A spray head hangs under a drone's rear arm on a 28 mm aluminium tube, and gets knocked in the crop. We need the piece that holds the tube's top and passes the knock to the pod above.

Datum: the tube's axis, at the height of the pod's post ends; x outward, z up. The pod has four posts at x −57 and −28, y ±11. They are 8 mm across at their ends, a little thicker higher up, with M3 threads from below. The tube may reach up to z 8, and must stay open inside for a hose and a cable.

A plastic shell encloses the piece and is held by the same four M3 screws. Inside it there is room 38 mm wide, back to x −72 and up to z 9. Reckon with 50 N sideways at the spray disc, 270 mm below. Pesticide gets in. 1,000 a year.

The knock brings 50 × 0.27 = 13.5 N m. The tube is bonded into a round seat, and the seat's depth decides the pressure at its edges: 6 × 13,500 / (28 × 10²) = 29 MPa in a 10 mm plate. A 6 mm plate would see 80 MPa, too much for the bond.

So the foot is 10 mm 6061-T6 plate, laser-cut to a 34 mm wide tongue with a round end, and anodised. The seat is milled to 28.1 mm, which leaves room for glue and about 3 mm of wall.

The posts sit in four 9 mm pockets, 8 mm deep. These let the foot rise close under the pod. A 2 mm floor is left under each post for the M3 screws to clamp. Sideways the posts stand 22 mm apart, so a knock pulls on two screws with 13.5 / 0.022 / 2 = 310 N each.

CAD program (build123d, mm):

```python
"""Stalk foot. Takes a knock on the spray head from its tube, the stalk, to the pod's four posts.

The origin is the pod's own: here the tube's axis is at x -78, and the posts end at z -33.
"""

from collections import namedtuple
from build123d import *

Bore = namedtuple("Bore", "at along d depth thread reamed sink", defaults=(0, False, 0))
PITCH = {3: 0.5, 4: 0.7, 5: 0.8, 6: 1.0}
CLEAR = {3: 3.4, 4: 4.5, 5: 5.5}
UP = (0, 0, 1)
DOWN = (0, 0, -1)
GLUE_GAP = 0.1
POST_XS = (-135, -106)
POST_Y = 11
POST_Z = -33
STALK_X = -78
STALK_D = 28
STALK_ZS = (-25, -160)
FOOT_W, FOOT_T, FOOT_END, FOOT_POCKET = 34, 10, -142, 9
FOOT_Z = STALK_ZS[0] - FOOT_T


def facing(at, out):
    """The place of a screw, nut or washer whose +z points along out."""
    return Plane(at, z_dir=out).location


def rod(at, along, d, length):
    return Solid.make_cylinder(d / 2, length, Plane(at, z_dir=along))


def outline(points, radius=0):
    area = sum(a[0] * b[1] - a[1] * b[0] for a, b in zip(points, [*points[1:], points[0]]))
    with BuildSketch() as sketch:
        Polygon(*(points if area > 0 else points[::-1]), align=None)
        if radius:
            fillet(sketch.vertices(), radius)
    return sketch.sketch


def turned(profile, axis="Z"):
    """A solid of revolution from (diameter, place along the axis) points."""
    with BuildPart() as part:
        with BuildSketch(Plane.XZ):
            add(outline([(d / 2, s) if axis == "Z" else (s, d / 2) for d, s in profile]))
        revolve(axis=Axis.Z if axis == "Z" else Axis.X)
    return part.part


def drilled(bores):
    """What drills, taps and countersinks take out."""
    cuts = []
    for b in bores:
        core = b.d - PITCH[b.d] if b.thread else b.d
        mouth = [(b.sink, 0), (b.d, (b.sink - b.d) / 2)] if b.sink else [(b.d, 0)]
        rest = [(b.d, b.thread), (core, b.thread), (core, b.depth)] if 0 < b.thread < b.depth else [(b.d, b.depth)]
        cuts.append(facing(b.at, b.along) * turned([(0, 0), *mouth, *rest, (0, b.depth + 0.3 * core)]))
    return cuts


def mirrored(x, y):
    return [(x, y), (x, -y)]


POSTS = [at for x in POST_XS for at in mirrored(x, POST_Y)]
FOOT_BORES = [Bore((x, y, POST_Z), DOWN, CLEAR[3], POST_Z - FOOT_Z + 1) for x, y in POSTS]


def foot_outline():
    with BuildSketch() as sketch:
        with Locations((STALK_X, 0)):
            Circle(FOOT_W / 2)
            Rectangle(STALK_X - FOOT_END, FOOT_W, align=(Align.MAX, Align.CENTER))
        fillet(sketch.vertices().group_by(Axis.X)[0], 3)
    return sketch.sketch


with BuildPart() as part:
    with BuildSketch(Plane.XY.offset(FOOT_Z)):
        add(foot_outline())
        with Locations((STALK_X, 0)):
            Circle((STALK_D + GLUE_GAP) / 2, mode=Mode.SUBTRACT)
    extrude(amount=FOOT_T)
    add([rod((x, y, POST_Z), UP, FOOT_POCKET, FOOT_T) for x, y in POSTS], mode=Mode.SUBTRACT)
    add(drilled(FOOT_BORES), mode=Mode.SUBTRACT)

result = part.part
```
